Design the piece that bolts a servo motor to its machine and carries the front bearing. Depths count rearwards from the mounting face. The machine has a bore for an 80 j6 pilot, at most 3 long, and four M6 screws on a 100 circle at 45°. The bearing, 47 × 14, starts at 8 and must be held both ways; it carries 545 N radially. The finished rotor, 39 in diameter, goes in from the front. The motor's housing starts at 9.5, with a 79 bore, an O-ring round its mouth, and M4 threads at (-40.3, 23.5) and its three quarter-turn copies; the screw heads are 7 wide and 4 high and must not touch the machine. Potted coils begin at 26. Stay within a 100 mm square. Yearly need: 10,000, for indoor use up to about 100 °C.

At 10,000 a year a die casting in A380 pays, with only the seats, faces and holes machined. Mounting face, pilot and bearing bore are turned in one chucking, so that they run true to each other.

The bore is 46.98, and the flange is warmed to take the bearing. Behind it a lip 2.5 thick stops the outer ring; its 41 opening lets the 39 rotor through with 1 mm a side. In front, a 49.5 groove takes a circlip. The lip ends at 24.5, which is 1.5 short of the coils.

The pilot stands 2.8 proud. A spigot of 78.92 by 4.5 centres the housing. The M4 heads lie in edge notches with their floor at 5.5, so they end 1.5 below the mounting face. Pockets from the front leave a floor of 4, and cores behind the webs leave 3.8, so the casting has no thick lumps there. The outside is 89.4 square.

The part in CadQuery (millimetres):

```python
"""Front flange."""

import math
import cadquery as cq

STOCK = 0.5  # left on machined faces
DRAFT, CORE_DRAFT, CORE_R = 1.5, 3, 0.6
LEAD_IN = 0.5
CLEAR = {2: 2.2, 3: 3.4, 4: 4.5}
FLANGE_W, FLANGE_T, FLANGE_R = 89.4, 9.5, 6
BOLT_CIRCLE, BOLT_HOLE = 100, 7
PILOT_D, PILOT_H = 80, 2.8
BOSS_D, BOSS_DROP = 53.4, 0.4
POCKET_D, POCKET_W, POCKET_FLOOR = 72.6, 33.4, 6
MARK_AT, MARK_D, MARK_DEPTH, MARK_RIM = (18, 28.9), 5.8, 0.4, 0.9  # ejector marks, two on each web
FLANGE_SCREW_AT, NOTCH_R, NOTCH_FLOOR = (-40.3, 23.5), 4.1, 5.5
FRONT_BORE = 47
FRONT_WIDTH = 14
FRONT_AT = 8
FRONT_SEAT = FRONT_BORE - 0.02  # N7; the flange is warmed for the bearing
CLIP_GROOVE = 49.5
CLIP_SLOT = 1.85
LIP_BORE, LIP_T = 41, 2.5  # the rotor passes through it
SPIGOT_L, SPIGOT_WALL, SPIGOT_PLAY = 4.5, 2.8, 0.08
WEB_CORE = (32.2, 6.4, 11.5, 1)  # pocket behind each web: radius, width, length, floor
BACK_CORE = (41.4, 44.2, 42.2, 28, 3.5)  # pocket under the housing's wall at each corner: radii, flat, end, floor
SHOULDER_BORE = 79
QUARTERS = (0, 90, 180, 270)


def polar(r, angle):
    return r * math.cos(math.radians(angle)), r * math.sin(math.radians(angle))


def turned(point, angle):
    c, s = polar(1, angle)
    return point[0] * c - point[1] * s, point[0] * s + point[1] * c


def both_sides(half):
    return [*half, *[(-p[0], *p[1:]) for p in reversed(half)]]


def slope(angle, depth):
    return math.tan(math.radians(angle)) * depth


def revolved(points):
    """A solid from (diameter, z) corners, revolved about z."""
    section = cq.Workplane("XZ").polyline([(d / 2, z) for d, z in points]).close()
    return section.revolve(360, (0, 0, 0), (0, 1, 0))


def lofted(*outlines):
    return cq.Workplane(obj=cq.Solid.makeLoft(list(outlines)))


FLANGE_SCREWS = [turned(FLANGE_SCREW_AT, a) for a in QUARTERS]
BOLT_HOLES = [polar(BOLT_CIRCLE / 2, a) for a in (45, 135, 225, 315)]
FRONT_SPIGOT = SHOULDER_BORE - SPIGOT_PLAY
BOSS_END = FRONT_AT + FRONT_WIDTH + LIP_T
FLANGE_FACE = [(BOSS_D, BOSS_DROP - PILOT_H), (BOSS_D + 2 * BOSS_DROP, -PILOT_H), (PILOT_D - 2 * LEAD_IN, -PILOT_H), (PILOT_D, LEAD_IN - PILOT_H), (PILOT_D, 0)]
FLANGE_BORE = [(FRONT_SEAT + 2 * LEAD_IN, BOSS_DROP - PILOT_H), (FRONT_SEAT, BOSS_DROP - PILOT_H + LEAD_IN), (FRONT_SEAT, FRONT_AT + FRONT_WIDTH), (LIP_BORE, FRONT_AT + FRONT_WIDTH), (LIP_BORE, BOSS_END + 1)]
FLANGE_BACK = [(FRONT_SPIGOT - 2 * LEAD_IN, FLANGE_T + SPIGOT_L), (FRONT_SPIGOT, FLANGE_T + SPIGOT_L - LEAD_IN), (FRONT_SPIGOT, FLANGE_T)]
FLANGE_PARTING = FLANGE_T + STOCK


def flange_outline(z, inset=0):
    width = FLANGE_W - 2 * inset
    square = cq.Workplane(origin=(0, 0, z)).rect(width, width).val()
    return square.fillet2D(FLANGE_R - inset, square.Vertices())


def flange_pocket():
    return (
        cq.Sketch()
        .circle(POCKET_D / 2)
        .circle(BOSS_D / 2, mode="s")
        .push([(0, POCKET_D / 2)])
        .rect(POCKET_W, POCKET_D, mode="i")
        .reset()
        .push(both_sides([MARK_AT]))
        .circle(MARK_D / 2 + MARK_RIM, mode="s")
        .reset()
        .push(both_sides([(MARK_AT[0], MARK_AT[1] + MARK_D / 2)]))
        .rect(MARK_D - 1, MARK_D, mode="s")
        .reset()
        .clean()
        .vertices("<Y")
        .fillet(0.8)
        .reset()
    )


def flange_notch(z, radius):
    x, y = FLANGE_SCREW_AT
    dx, dy = polar(radius, -40)
    run = polar(17, 230)
    return (
        cq.Workplane(origin=(0, 0, z))
        .moveTo(x + dx, y + dy)
        .threePointArc((x + radius, y), (x, y + radius))
        .lineTo(x - 8, y + radius)
        .lineTo(x + dx + run[0], y + dy + run[1])
        .close()
        .val()
    )


def flange_back_pocket(z, inset=0):
    inner, outer, flat, end, _ = BACK_CORE
    r = 1.2  # corner radius

    def corner(center, radius, start, stop):
        arc = [polar(radius, angle) for angle in (start, (start + stop) / 2, stop)]
        return [(center[0] + x, center[1] + y) for x, y in arc]

    # directions from the axis to the corners' centres
    inner_lean = math.degrees(math.asin(r / (inner + r)))
    first, last = 20 + inner_lean, 50 - inner_lean
    step = math.degrees(math.asin((end + r) / (outer + r)))
    far = 50 - math.degrees(math.asin(r / (outer - r)))

    a = corner(polar(inner + r, first), r - inset, first + 180, 290)
    b = corner((flat - r, slope(20, flat - r) + r / math.cos(math.radians(20))), r - inset, -70, 0)
    c = corner((flat - r, end - r), r - inset, 0, 90)
    d = corner(polar(outer + r, step), r + inset, 270, step + 180)
    e = corner(polar(outer - r, far), r - inset, far, 140)
    f = corner(polar(inner + r, last), r - inset, 140, last + 180)
    return (
        cq.Workplane(origin=(0, 0, z))
        .moveTo(*a[0])
        .threePointArc(a[1], a[2])
        .lineTo(*b[0])
        .threePointArc(b[1], b[2])
        .lineTo(*c[0])
        .threePointArc(c[1], c[2])
        .lineTo(*d[0])
        .threePointArc(d[1], d[2])
        .threePointArc(polar(outer - inset, (step + far) / 2), e[0])
        .threePointArc(e[1], e[2])
        .lineTo(*f[0])
        .threePointArc(f[1], f[2])
        .threePointArc(polar(inner + inset, 35), a[0])
        .close()
        .val()
    )


def flange_casting():
    front = -PILOT_H - STOCK
    casting = lofted(flange_outline(FLANGE_PARTING), flange_outline(-STOCK, slope(DRAFT, FLANGE_PARTING + STOCK)))
    # pilot
    pilot = PILOT_D + 2 * STOCK
    casting = casting.union(revolved([(0, front), (pilot, front), (pilot + 2 * slope(CORE_DRAFT, PILOT_H), -STOCK), (0, -STOCK)]))
    # spigot and bearing boss
    outer, inner, lean = FRONT_SPIGOT + 2 * STOCK, FRONT_SPIGOT - 2 * SPIGOT_WALL, 2 * slope(CORE_DRAFT + 1, SPIGOT_L)
    casting = casting.union(revolved([(inner - lean, FLANGE_PARTING), (outer + lean, FLANGE_PARTING), (outer, FLANGE_PARTING + SPIGOT_L), (inner, FLANGE_PARTING + SPIGOT_L)]))
    boss = BOSS_D + 2 * slope(CORE_DRAFT, BOSS_END - FLANGE_PARTING)
    casting = casting.union(revolved([(0, FLANGE_PARTING), (boss, FLANGE_PARTING), (BOSS_D, BOSS_END), (0, BOSS_END)]))

    radius, width, length, floor = WEB_CORE
    depth = FLANGE_PARTING - floor
    narrowing = 2 * slope(CORE_DRAFT + 0.5, depth)
    web = (
        cq.Workplane(origin=(*polar(radius, 45), FLANGE_PARTING))
        .slot2D(length, width, 135)
        .workplane(offset=-depth)
        .slot2D(length - narrowing, width - narrowing, 135)
        .loft()
        .faces("<Z")
        .edges()
        .fillet(CORE_R)
    )
    back_floor = BACK_CORE[-1]
    back = (
        lofted(
            flange_back_pocket(FLANGE_PARTING),
            flange_back_pocket(back_floor, slope(CORE_DRAFT + 0.5, FLANGE_PARTING - back_floor)),
        )
        .faces("<Z")
        .edges()
        .fillet(CORE_R)
    )
    pocket = cq.Workplane(origin=(0, 0, front)).placeSketch(flange_pocket()).extrude(POCKET_FLOOR - front, taper=CORE_DRAFT)
    notch = lofted(
        flange_notch(NOTCH_FLOOR, NOTCH_R),
        flange_notch(-STOCK, NOTCH_R + slope(CORE_DRAFT, NOTCH_FLOOR + STOCK)),
    )
    for tool in (pocket, notch, web, back):
        for angle in QUARTERS:
            casting = casting.cut(tool.rotate((0, 0, 0), (0, 0, 1), angle))

    mark = cq.Solid.makeCone(MARK_D / 2 + 0.1, MARK_D / 2 - 0.1, STOCK + MARK_DEPTH)
    marks = (
        cq.Workplane(origin=(0, 0, front))
        .pushPoints([turned(p, a) for p in both_sides([MARK_AT]) for a in QUARTERS])
        .eachpoint(lambda loc: mark.moved(loc), useLocalCoordinates=True)
    )
    return casting.cut(marks)


beyond = 1.5 * FLANGE_W
inner, top = FRONT_SPIGOT - 4 * SPIGOT_WALL, FLANGE_T + SPIGOT_L
flange = (
    flange_casting()
    .cut(revolved([(0, -9), (beyond, -9), (beyond, 0), *FLANGE_FACE[::-1], *FLANGE_BORE, (0, BOSS_END + 1)]))
    .cut(revolved([(inner, top + 1), (inner, top), *FLANGE_BACK, (beyond, FLANGE_T), (beyond, top + 1)]))
    .cut(cq.Workplane(origin=(0, 0, FRONT_AT)).circle(CLIP_GROOVE / 2).extrude(-CLIP_SLOT))
    .cut(cq.Workplane(origin=(0, 0, -1)).pushPoints(BOLT_HOLES).circle(BOLT_HOLE / 2).extrude(FLANGE_T + 2))
    .cut(cq.Workplane(origin=(0, 0, -1)).pushPoints(FLANGE_SCREWS).circle(CLEAR[4] / 2).extrude(FLANGE_T + 2))
)

result = flange
```
